This piece makes a glowing rim round a touch key in the instrument's front, and carries the key's white pad.

The front wall is 3 mm thick. Its window is a right-angled triangle with legs of 61.5 mm; the square corner is rounded to 13.2 mm and the other two to 4.2 mm. Take that square corner, before rounding, as datum. The pad is a similar triangle, 1.5 mm thick, with legs of 52.6 mm and corners of 10.6 and 1.6 mm. Its legs lie 2.6 mm inside the window's, and its face is flush with the wall's outside.

A circuit board with the lights lies 6 mm behind the wall's inner face. A 4 mm conductive foam pad on it must be squeezed by about a quarter against your piece. Inside, 2.8 mm is free round the window before the nearest screw boss. Fingers press with up to 10 N, in warm, damp air. Make 300 a year.

Light has to pass from the board to the rim while the piece insulates the touch key, so I mill it from cast acrylic, tinted yellow.

The front part fills the window with 0.15 mm of play and ends flush with the wall. A recess 1.5 mm deep takes the pad, also with 0.15 mm of play, and leaves a rim 2.3 mm wide to glow. The recess's sharpest corners have a radius of 1.7 mm, which a 3 mm cutter can make.

Behind the wall a flange reaches 2 mm further out all round and is glued to it. A finger pushes the flange away from the wall, so the glue carries the load: 10 N on more than 300 mm² is about 0.03 MPa. The flange is 3 mm thick. Its back then stands 3 mm from the board and squeezes the 4 mm foam by a quarter.

CAD program (FreeCAD, mm):

```python
"""Light guide.

x points out of the wall, whose outside is at x = 472. The window's square corner, before rounding,
is at y = -208.15, z = 39.85, and its legs run along +y and +z."""

import math
import FreeCAD as App
import Part
from FreeCAD import Vector

DEPTH = 472
BEZEL_WALL = 3
BUTTON = (-208, 40, 61)  # its square corner and the length of its legs


def outline(x, *corners):
    """A face across x through rounded corners (y, z, radius)."""
    points = [Vector(x, y, z) for y, z, _ in corners]
    arcs, ends = [], []
    for k, here in enumerate(points):
        radius = corners[k][2]
        back = (points[k - 1] - here).normalize()
        ahead = (points[(k + 1) % len(points)] - here).normalize()
        half = back.getAngle(ahead) / 2
        start = here + back * (radius / math.tan(half))
        end = here + ahead * (radius / math.tan(half))
        middle = here + (back + ahead).normalize() * (radius * (1 / math.sin(half) - 1))
        arcs.append(Part.Arc(start, middle, end).toShape())
        ends.append((start, end))
    edges = []
    for k, arc in enumerate(arcs):
        edges += [arc, Part.LineSegment(ends[k][1], ends[(k + 1) % len(ends)][0]).toShape()]
    return Part.Face(Part.Wire(edges))


def pad(start, end, grow):
    """The button's triangle, grown all round, from one x to another."""
    return triangle(start, grow).extrude(Vector(end - start, 0, 0))


def triangle(x, grow):
    y, z, leg = BUTTON[0] - grow, BUTTON[1] - grow, BUTTON[2] + grow * (2 + math.sqrt(2))
    return outline(x, (y, z, 13 + grow), (y + leg, z, 4 + grow), (y, z + leg, 4 + grow))


guide = pad(DEPTH - 2 * BEZEL_WALL, DEPTH - BEZEL_WALL, 2)
guide = guide.fuse(pad(DEPTH - BEZEL_WALL, DEPTH, 0)).removeSplitter()
guide = guide.cut(pad(DEPTH - 1.5, DEPTH, -2.3))

result = guide
Part.show(result)
```
